The lower shell of a 102 g folding quadcopter. Datum: ground level, midway between the four arm pivots; x left, y aft, z up, in mm.

- Upper shell: rim at z 9, side walls' inner faces at x ±18.4; screw bosses face down at (±7.8, −51.2, 27) and (0, 1.2, 8.7).
- Rear arms turn on 5 mm posts at (±23.3, 33), undersides z 9.2; upper half-posts end at z 12.6, in sockets 3.1 across and 0.7 deep. Rotor thrust: 0.5 N, 76 from each pivot.
- Camera pod, x ±11.9, tilts 90° about y −66.5, z 13, on 5.2 journals with 1.2 wide keys reaching radius 3.7. The keys point aft when level, then up, and need end stops.
- Video board, 22 × 30, underside z 8.6, screws (−9.1, −44.2) and (9.1, −17.8); 1.1 W, needs air.
- Downward camera, 7.5 square, 6.2 lens, at (0, −31).
- Battery, 28 wide, underside z 13.4, slides in from the tail. Its hook faces aft at y 44.6, down to z 6.6; thumb pad y 46 to 54.
- Battery plug, underside z 19.8, sits in a slot of the upper shell at x −6, y −6.25 to −5.1. The slot is open below, so the plug needs a stop under it.
- The tail rests on z 0.
- 100,000 a year.

So many neighbours meet here that one moulding is the cheapest way to hold them in place. I choose injection-moulded ABS, with a 0.9 mm floor and 1.0 mm under the keel.

Two round cheeks carry the camera, 2.2 mm thick at the tilt axis and 1.3 mm clear of the pod. Each bore opens into a quarter-circle slot whose ends stop the key at 0 and 90°. These bores lie across the mould's draw, so two slides form them.

The rear posts rise from hollow lugs. Thrust puts 0.5 × 76 = 38 N·mm on one. Even as a bare 5 mm tube round its screw hole it sees about 4 MPa, and ribs support the arm beside it.

Rails stop 0.2 mm below the battery, and a cross rib catches its hook. Two fins reach the ground under the tail. Slots 1.2 to 1.5 mm wide let air in from below. Tongues stand 1.7 mm over the rim and back the upper shell's wall.

The part in build123d (millimetres):

```python
"""Belly."""

import math
from build123d import *

WALL = 0.9
FLOOR = 0.9
DRAFT = math.tan(math.radians(0.6))
PILOT_D = 1.1
CLEAR_D = 1.6
HEAD_BORE_D = 3.0
BOSS_D, HEAD_BOSS_D, SEAT = 3.1, 4.8, 1.0  # SEAT: plastic under a screw's head
PIVOT_X, PIVOT_Y = 23.3, 33.0
SWEEP = 30.5
REAR_Z = 5.4
TILT_Y = -66.5
TILT_Z = 13.0
ROOT_Z = 3.8
POST_D = 5.0
POST_SPLIT = 7.2
SLOT_PLAY = 0.2
THRUST_PLAY = 0.06
POST_SPIGOT = (3.0, 0.6)
KEEL_Z, KEEL_FLOOR, PAN_Z, BELLY_SEAM = 3.0, 1.0, 5.0, REAR_Z + ROOT_Z - SLOT_PLAY
DECK_Z = 27.0
HULL_HALF = 19.5
TAIL_Y = 54.5
HULL_DRAFT = 0.015
LUG_PLAN = [(18.8, 16.2, 0), (31.2, 22.2, 1.5), (32.5, 36.2, 2), (24.2, 47.0, 1), (18.8, 44.2, 0)]
LUG_ROOM = [(16, 16.35, 0), (30.1, 23.15, 0.5), (31.35, 35.8, 1), (24.5, 44.7, 0.3), (16, 39.6, 0)]
LUG_Z = 6.5
LUG_FLOOR = 1.0
BELLY_ROWS = [  # z, front, half width of keel, of pan, of tail; where the pan begins
    (PAN_Z, -49.6, 15.8, 18.3, 18.1, -2.5), (6.8, -50.2, 16.4, 18.9, 18.3, -4.3), (8.2, -50.9, 19.1, 19.25, 18.45, -6.2), (BELLY_SEAM, -51, 19.2, 19.29, 18.49, -6.3)]
KEEL_ROWS = [(KEEL_Z, -49.2, 14.6, -5.2), (3.7, -49.4, 15.4, -3.6), (PAN_Z, -49.6, 15.8, -1.5)]  # z, front, half width, rear
RECESS_HALF, RECESS_Y, LEAD_NOTCH_Z = 12.4, -48.0, 12.0
CHEEK_R, CHEEK_X, CHEEK_T, CHEEK_NECK_T = 9.0, 15.4, 2.2, 3.1
FIN_X, FIN_T, FIN_ROOT, FIN_SOLE = 19.1, 1.8, (22.5, 41.5), (27.5, 39.0)
SIDE_VENTS, SIDE_VENT = [(x, -38.6 + 7.67 * k) for x in (-11.5, 11.5) for k in range(4)], (5.2, 1.3)
GRILLE_SLOT, FRONT_PITCH, FRONT_GRILLE_Y, FLOW_Y, FLOW_LENS_D = 1.3, 2.65, (-42.0, -6.5), -31.0, 6.4
REAR_PITCH, PANEL_DEPTH = 2.4, 0.6
PANEL_PLAN = [(13.2, 7), (13.2, 37), (10, 40.6), (4.4, 40.6), (4.4, 26.2)]
PANEL_Y, PANEL_EYE = 4.4, (0, 23.2)
MID_BELLY_SCREW, MID_SEAT_Z = (0, 1.2), 7.7
LATCH_NOTCH = [(5.6, 46.1, 3.5), (9.6, TAIL_Y + 0.5, 0)]
EAR_SCREWS = [(-7.8, -51.2), (7.8, -51.2)]  # belly to frame
TONGUE_H, SEAM_PLAY = 1.7, 0.05  # ribs that stand across each seam and back the next shell's wall
BELLY_TONGUES = (-43, -29, -15, -1, 13)
JOURNAL_D = 5.2
KEY_W = 1.2
KEY_R = 3.7
PACK_HALF = 14.0
PACK_Y = (-5.0, 54.3)
PACK_Z = (13.4, 23.92)
LATCH_Z = 7.9
HOOK_Y = 44.6
PAD_Y = (46.3, 54.2)
PACK_BOARD_Z = 19.0
SOCKET_X = -6.0
BAY_PLAY = 0.2
BAY_RAIL_X = 12.4
BAY_RAILS = [(-1.2, 3.3), (22, 26.5), (49.6, 53.6)]
BULKHEAD_Y = PACK_Y[0] - 0.1
BULKHEAD_T = 1.15
BOARD_T = 0.8
WIFI_Z = 8.6
WIFI_SCREWS = [(-9.1, -44.2), (9.1, -17.8)]


def both(half):
    """A half outline (x > 0, front to rear) and its mirror image."""
    return [*half, *[(-c[0], *c[1:]) for c in reversed(half)]]


def sided(corners, side):
    return [(side * c[0], *c[1:]) for c in corners]


def box_plan(x0, x1, y0, y1, r=0.0):
    return [(x0, y0, r), (x1, y0, r), (x1, y1, r), (x0, y1, r)]


def outline(corners, z=0.0, grow=0.0, plane=Plane.XY):
    """A sketch through corners (x, y, radius) at height z over the plane, offset outward by grow."""
    if sum(a[0] * b[1] - b[0] * a[1] for a, b in zip(corners, corners[1:] + corners[:1])) < 0:
        corners = corners[::-1]
    points, runs = [Vector(c[0], c[1], z) for c in corners], []
    for k, p in enumerate(points):
        a, b = (p - points[k - 1]).normalized(), (points[(k + 1) % len(points)] - p).normalized()
        turn = math.atan2(a.cross(b).Z, a.dot(b))
        p = p + Vector(a.Y + b.Y, -a.X - b.X) * (grow / (1 + a.dot(b)))
        r = corners[k][2] if len(corners[k]) > 2 else 0
        r = r and max(r + (grow if turn > 0 else -grow), 0.2)
        t = r * math.tan(abs(turn) / 2)
        runs.append([p - a * t, p + (b - a).normalized() * (r / math.cos(turn / 2) - r), p + b * t] if r else [p])
    edges = []
    for run, following in zip(runs, runs[1:] + runs[:1]):
        if len(run) == 3:
            edges.append(Edge.make_three_point_arc(*run))
        edges.append(Edge.make_line(run[-1], following[0]))
    return plane * Face(Wire(edges))


def drafted(corners, z0, z1, grow=0.0, mode=Mode.ADD, plane=Plane.XY, slope=DRAFT):
    """An extrusion that has its size at z0 and narrows by the draft toward z1."""
    return loft([outline(corners, z0, grow, plane), outline(corners, z1, grow - slope * abs(z1 - z0), plane)], ruled=True, mode=mode)


def straight(corners, z0, z1, grow=0.0, mode=Mode.ADD, plane=Plane.XY):
    return extrude(outline(corners, z0, grow, plane), z1 - z0, dir=plane.z_dir, mode=mode)


def round_post(places, d, z0, z1, mode=Mode.ADD, plane=Plane.XY, slope=DRAFT):
    """Bosses or holes of diameter d at z0, narrowing by the draft toward z1."""
    radii = (d / 2, d / 2 - slope * abs(z1 - z0))[::1 if z1 > z0 else -1]
    with Locations(*[plane.location * Pos(x, y, (z0 + z1) / 2) for x, y in places]):
        Cone(*radii, abs(z1 - z0), mode=mode) if slope else Cylinder(d / 2, abs(z1 - z0), mode=mode)


def bore(places, d, z0, z1, plane=Plane.XY):
    round_post(places, d, z0, z1, Mode.SUBTRACT, plane, 0)


def pilots(places, mouth, end, plane=Plane.XY):
    """Drafted holes for the screws to form their threads in."""
    round_post(places, PILOT_D + DRAFT * abs(end - mouth), mouth, end, Mode.SUBTRACT, plane)


def head_holes(places, mouth, seat, plane=Plane.XY):
    """Counterbores from mouth to seat, and the screws' clearance holes beyond."""
    way = 1 if seat > mouth else -1
    round_post(places, HEAD_BORE_D + 2 * DRAFT * abs(seat - mouth), mouth, seat, Mode.SUBTRACT, plane)
    bore(places, CLEAR_D, seat - 0.1 * way, seat + (SEAT + 0.3) * way, plane)


def slots(places, length, width, z0, z1, angle=0.0):
    with BuildSketch(Plane.XY.offset(z0), mode=Mode.PRIVATE) as openings:
        with Locations(*places):
            RectangleRounded(length, width, width * 0.4, rotation=angle)
    extrude(openings.sketch, z1 - z0, mode=Mode.SUBTRACT)


def turned(profile, mode=Mode.ADD, at=(0, 0)):
    """A profile (radius, z) revolved about a vertical axis."""
    return revolve(outline([(at[0] + c[0], *c[1:]) for c in profile], -at[1], plane=Plane.XZ), Axis((*at, 0), (0, 0, 1)), mode=mode)


def tapered(levels, mode=Mode.ADD):
    """A rib through levels (z, x0, x1, y0, y1)."""
    return loft([outline(box_plan(*plan), z) for z, *plan in levels], ruled=True, mode=mode)


ALONG_Y = Plane.XZ  # x, z; its heights run toward -y
ALONG_X = Plane.YZ  # y, z; its heights run toward +x


def pivot_point(side, end, along, aside, fold=0.0):
    """Where a point of an arm lies: side +1 is left, end +1 is rear; along and aside from the pivot."""
    p = Vector(along, aside).rotate(Axis.Z, SWEEP - fold)
    return side * (PIVOT_X + p.X), end * (PIVOT_Y + p.Y)


def pivots(end):
    return [(side * PIVOT_X, end * PIVOT_Y) for side in (-1, 1)]


def pivot_ribs(end, z0, z1):
    """Ribs along and across each open arm."""
    z1 += math.copysign(SLOT_PLAY - THRUST_PLAY, z1 - z0)
    for side in (-1, 1):
        for plan in (box_plan(-5.6, 8.9, -0.5, 0.5), box_plan(-0.5, 0.5, -5, 5.4)):
            drafted([pivot_point(side, end, along, aside) for along, aside, _ in plan], z1, z0, slope=-DRAFT)


def post_spigots(end, z):
    """The spigots on the lower pivot posts, with the screws' clearance holes."""
    r, top = POST_SPIGOT[0] / 2, z + POST_SPIGOT[1]
    for at in pivots(end):
        turned([(0, z - 0.1), (r, z - 0.1), (r, top - 0.2), (r - 0.2, top), (0, top)], at=at)
    bore(pivots(end), CLEAR_D, z - SEAT - 0.1, top + 0.1)


def seam_tongues(places, root, seam):
    """Ribs on a shell's wall that stand over its rim inside the next shell. Each place lies on that shell's inner face, its x axis pointing out."""
    half, top = 0.58, seam + TONGUE_H
    levels = [(root, -SEAM_PLAY), (top - 0.6, -SEAM_PLAY), (top, -0.35)]
    with BuildPart(mode=Mode.PRIVATE) as rib:
        tapered([(z, -1.45 - DRAFT * (top - z), x + DRAFT * (seam - z), -half - DRAFT * (top - z), half + DRAFT * (top - z)) for z, x in levels])
        tapered([(z, -1, 0.4, -half - DRAFT * (top - z), half + DRAFT * (top - z)) for z in (root, seam)])
    add([place * rib.part for place in places])


def on_both_walls(half, places):
    return [Location((side * half, y, 0), (0, 0, 90 - 90 * side)) for side in (-1, 1) for y in places]


def belly_skin(inset=0.0, over=0.0):
    """The belly pan: the outside, or with an inset the room in it."""
    def level(z, front, keel, pan, tail, start):
        return both([(keel - 1.8, front), (keel, front + 2.5), (keel, -7.5), (pan, start), (pan, 45), (tail, TAIL_Y - 0.3 - HULL_DRAFT * (BELLY_SEAM - z), 2)])

    lifts = (inset, 0.75 * inset, 0.6 * inset, over)
    with BuildPart() as skin:
        loft([outline(level(*row), row[0] + lift, -inset) for row, lift in zip(BELLY_ROWS, lifts)], ruled=True)
        loft([outline(both([(half - 1.8, front), (half, front + 2.5), (half, rear - 6), (half - 1, rear)]), z + inset * lift, -inset)
              for (z, front, half, rear), lift in zip(KEEL_ROWS, (KEEL_FLOOR / FLOOR, 0.7, 1))], ruled=True)
    return skin.part


def panel_plan():
    return both([(11.6, PANEL_Y), *PANEL_PLAN])


def cheek(side):
    """A round cheek that carries the camera, drafted both ways from its axis."""
    lean, inner = DRAFT * (CHEEK_R + 1), CHEEK_X - CHEEK_NECK_T
    with BuildPart() as plate:
        with BuildSketch(ALONG_X):
            with Locations((TILT_Y, TILT_Z)):
                Circle(CHEEK_R)
            Polygon((TILT_Y, TILT_Z - CHEEK_R), (-58, KEEL_Z), (RECESS_Y + 1, KEEL_Z), (RECESS_Y + 1, BELLY_SEAM - 0.1), (-52, BELLY_SEAM - 0.1),
                    (TILT_Y + CHEEK_R, TILT_Z), align=None)
        extrude(amount=20, both=True)
        straight(sided([(inner, TILT_Z), (inner + lean, KEEL_Z - 0.01), (CHEEK_X - 0.8, KEEL_Z - 0.01), (CHEEK_X - lean, KEEL_Z + 0.8), (CHEEK_X, TILT_Z),
                        (CHEEK_X - lean, TILT_Z + CHEEK_R + 1), (inner + lean, TILT_Z + CHEEK_R + 1)], side), 40, 80, mode=Mode.INTERSECT, plane=ALONG_Y)
        face = CHEEK_X - CHEEK_T  # ahead of its neck it is thinner
        straight(sided([(0, 0), (face + 1.3 * lean, 0), (face, TILT_Z), (face + 1.3 * lean, 2 * TILT_Z), (0, 2 * TILT_Z)], side), -TILT_Y - CHEEK_R + 1.5, 80, mode=Mode.SUBTRACT, plane=ALONG_Y)
    return plate.part


def key_slot():
    """The trunnion's bore and the quarter circle that its key runs in, about the tilt axis."""
    half = KEY_W / 2 + 0.02
    with BuildSketch() as slot:
        Circle(KEY_R + 0.25)
        with Locations((-half, -half)):
            Rectangle(10, 10, align=Align.MIN, mode=Mode.INTERSECT)
        Circle(JOURNAL_D / 2 + 0.15)
    return ALONG_X * Pos(TILT_Y, TILT_Z) * slot.sketch


SOCKET_Z = PACK_BOARD_Z + BOARD_T

post_top, wall_top = REAR_Z + POST_SPLIT, DECK_Z
keel_floor, pan_floor = KEEL_Z + KEEL_FLOOR, PAN_Z + FLOOR
with BuildPart() as belly:
    add(belly_skin())
    for side in (-1, 1):
        lug = sided([(17.5, LUG_PLAN[0][1] - 0.6, 0), *LUG_PLAN[1:-1], (17.5, LUG_PLAN[-1][1] - 0.75, 0)], side)
        loft([outline(lug, LUG_Z, -0.9), outline(lug, LUG_Z + 0.7, -0.25), outline(lug, BELLY_SEAM, -0.2)], ruled=True)
        loft([outline(box_plan(side * (FIN_X - t / 2), side * (FIN_X + t / 2 + blend), *span, 0.4 * t), z) for z, span, t, blend in (
            (LUG_Z + 0.4, FIN_ROOT, FIN_T + 0.2, 1.4), (LUG_Z - 0.6, (FIN_ROOT[0] + 0.2, FIN_ROOT[1] - 0.1), FIN_T + 0.1, 0.4),
            (PAN_Z - 1, (FIN_ROOT[0] + 0.8, FIN_ROOT[1] - 0.3), FIN_T, 0), (1.5, (FIN_SOLE[0] - 2.6, FIN_SOLE[1] + 1.3), FIN_T - 0.15, 0),
            (0.5, (FIN_SOLE[0] - 1.3, FIN_SOLE[1] + 0.7), FIN_T - 0.3, 0), (0, FIN_SOLE, FIN_T - 0.7, 0))], ruled=True)
    add(belly_skin(FLOOR, 0.01), mode=Mode.SUBTRACT)
    for side in (-1, 1):
        straight(sided(LUG_ROOM, side), LUG_Z + LUG_FLOOR, BELLY_SEAM + 1, -0.1, Mode.SUBTRACT)
    # camera recess with its tall rear wall, whose ears are screwed to the frame
    drafted(box_plan(CHEEK_T - CHEEK_X - 0.15, CHEEK_X - CHEEK_T + 0.15, -60, RECESS_Y), KEEL_Z - 0.1, BELLY_SEAM + 0.1, mode=Mode.SUBTRACT)
    lean = DRAFT * (wall_top - KEEL_Z)
    loft([outline(box_plan(-RECESS_HALF - 1.4, RECESS_HALF + 1.4, RECESS_Y - 0.01, RECESS_Y + 1.1), KEEL_Z + 0.01),
          outline(box_plan(-RECESS_HALF - 1.3, RECESS_HALF + 1.3, RECESS_Y - 0.07, RECESS_Y + 1.03), BELLY_SEAM - 0.01)], ruled=True)
    loft([outline(box_plan(-RECESS_HALF + 0.2, RECESS_HALF - 0.2, RECESS_Y - 0.07, RECESS_Y + 1.03), BELLY_SEAM - 0.01),
          outline(box_plan(-RECESS_HALF + 0.4, RECESS_HALF - 0.4, RECESS_Y - lean, RECESS_Y + 1.05 - lean), wall_top)], ruled=True)
    for x, y in EAR_SCREWS:
        straight([(x - 3, RECESS_Y, 0), (x - 3, y - 2.4, 2), (x + 3, y - 2.4, 2), (x + 3, RECESS_Y, 0)], wall_top - SEAT, wall_top)
    bore(EAR_SCREWS, CLEAR_D, wall_top - 2, wall_top + 1)
    drafted(box_plan(-4.6, 4.6, RECESS_Y - 2, RECESS_Y + 2), wall_top + 1, LEAD_NOTCH_Z, mode=Mode.SUBTRACT)  # way for the camera's lead
    add([cheek(-1), cheek(1)])
    extrude(key_slot(), 20, both=True, mode=Mode.SUBTRACT)
    # tail wall under the battery, and the notch for its latch
    drafted(box_plan(-PACK_HALF, PACK_HALF, TAIL_Y - 1.3, TAIL_Y - 0.3), BELLY_SEAM, PACK_Z[0] - BAY_PLAY)
    drafted(both(LATCH_NOTCH), PACK_Z[0], PAN_Z - 0.1, 0.1, Mode.SUBTRACT)
    # rear grille in its sunk panel
    straight(panel_plan(), PAN_Z + 0.1, pan_floor + PANEL_DEPTH, WALL)
    straight(panel_plan(), PAN_Z - 1, PAN_Z + PANEL_DEPTH, mode=Mode.SUBTRACT)
    for columns, end in (((0.5, 1.5), PANEL_EYE[1] - 2.6), ((2.5, 3.5, 4.5), 34.2)):
        start = PANEL_Y + 0.7
        slots([(s * k * REAR_PITCH, (start + end) / 2) for k in columns for s in (-1, 1)], end - start, GRILLE_SLOT - 0.1, PAN_Z - 1, BELLY_SEAM, 90)
    slots([(s * k * REAR_PITCH, 37.1) for k in (2.5, 3.5) for s in (-1, 1)], 3.8, GRILLE_SLOT - 0.1, PAN_Z - 1, BELLY_SEAM, 90)
    slots([(s * 1.4 * REAR_PITCH, PANEL_EYE[1] + 0.3) for s in (-1, 1)], 3.6, GRILLE_SLOT - 0.1, PAN_Z - 1, BELLY_SEAM, 90)
    round_post([PANEL_EYE], 3.8, PAN_Z + PANEL_DEPTH + 0.1, PAN_Z + 0.1, slope=0.3)
    bore([PANEL_EYE], 1.6, PAN_Z - 1, BELLY_SEAM)
    # front grille round the downward lens, and the side vents
    for y0, y1 in ((FRONT_GRILLE_Y[0], FLOW_Y - 5.4), (FLOW_Y + 5.4, FRONT_GRILLE_Y[1])):
        slots([(k * FRONT_PITCH, (y0 + y1) / 2) for k in (-1.5, -0.5, 0.5, 1.5)], y1 - y0, GRILLE_SLOT, KEEL_Z - 1, BELLY_SEAM, 90)
    dash = (FRONT_GRILLE_Y[1] - FRONT_GRILLE_Y[0] + 1) / 4
    slots([(s * 2.55 * FRONT_PITCH, FRONT_GRILLE_Y[0] - 0.5 + (k + 0.5) * dash) for k in range(4) for s in (-1, 1)], dash - 1, GRILLE_SLOT + 0.2, KEEL_Z - 1, BELLY_SEAM, 90)
    slots(SIDE_VENTS, *SIDE_VENT, KEEL_Z - 1, BELLY_SEAM, 90)
    round_post([(0, FLOW_Y)], FLOW_LENS_D + 3, KEEL_Z + 0.1, KEEL_Z - 0.4, slope=0.6)
    straight(box_plan(-5, 5, FLOW_Y - 5, FLOW_Y + 5), keel_floor - 0.1, keel_floor + 1.6)
    straight(box_plan(-4.1, 4.1, FLOW_Y - 4.1, FLOW_Y + 4.1), keel_floor, keel_floor + 2, mode=Mode.SUBTRACT)
    bore([(0, FLOW_Y)], FLOW_LENS_D, KEEL_Z - 1, keel_floor + 1)
    # pivot posts and the middle screw
    pivot_ribs(1, LUG_Z + 0.5, BELLY_SEAM)
    round_post(pivots(1), POST_D + 0.1, LUG_Z + 0.5, post_top)
    head_holes(pivots(1), LUG_Z - 0.1, post_top - SEAT)
    post_spigots(1, post_top)
    round_post([MID_BELLY_SCREW], HEAD_BOSS_D + 0.4, PAN_Z + 0.1, PAN_Z - 0.4, slope=0.3)
    round_post([MID_BELLY_SCREW], HEAD_BOSS_D, PAN_Z + 0.1, MID_SEAT_Z + SEAT)
    head_holes([MID_BELLY_SCREW], PAN_Z - 0.5, MID_SEAT_Z)
    # bosses for the video board, and the tongues
    round_post(WIFI_SCREWS + sided(WIFI_SCREWS, -1), BOSS_D, keel_floor - 0.1, WIFI_Z)
    pilots(WIFI_SCREWS + sided(WIFI_SCREWS, -1), WIFI_Z + 0.1, keel_floor + 0.2)
    with BuildPart():
        seam_tongues(on_both_walls(HULL_HALF - WALL - 0.22, BELLY_TONGUES), PAN_Z, BELLY_SEAM)
        add(belly_skin(WALL / 2, 2 * TONGUE_H), mode=Mode.INTERSECT)
    # the battery's rails, the catch for its latch and the keeper under the plug
    top = PACK_Z[0] - BAY_PLAY
    add([tapered([(z, side * BAY_RAIL_X - half, side * BAY_RAIL_X + half, y0 - half + WALL / 2, y1 - ramp) for z, half, ramp in (
        (pan_floor - 0.1, 0.6, 0), (top - 1.5, 0.54, 0.1), (top, 0.52, 0.15 if y1 > PAD_Y[0] else 3))], Mode.PRIVATE) for side in (-1, 1) for y0, y1 in BAY_RAILS])
    rear = LATCH_NOTCH[0][1] - 0.15
    straight([(HOOK_Y + 0.1, pan_floor - 0.1), (HOOK_Y + 0.1, LATCH_Z - 0.15), (rear - 0.4, LATCH_Z - 0.15), (rear, LATCH_Z - 0.6), (rear, pan_floor - 0.1)], -5, 5, plane=ALONG_X)
    drafted(box_plan(SOCKET_X - 1.5, SOCKET_X + 1.5, BULKHEAD_Y - BULKHEAD_T, BULKHEAD_Y - 0.1), SOCKET_Z - 0.05, keel_floor - 0.2, slope=-DRAFT)

result = belly.part
```
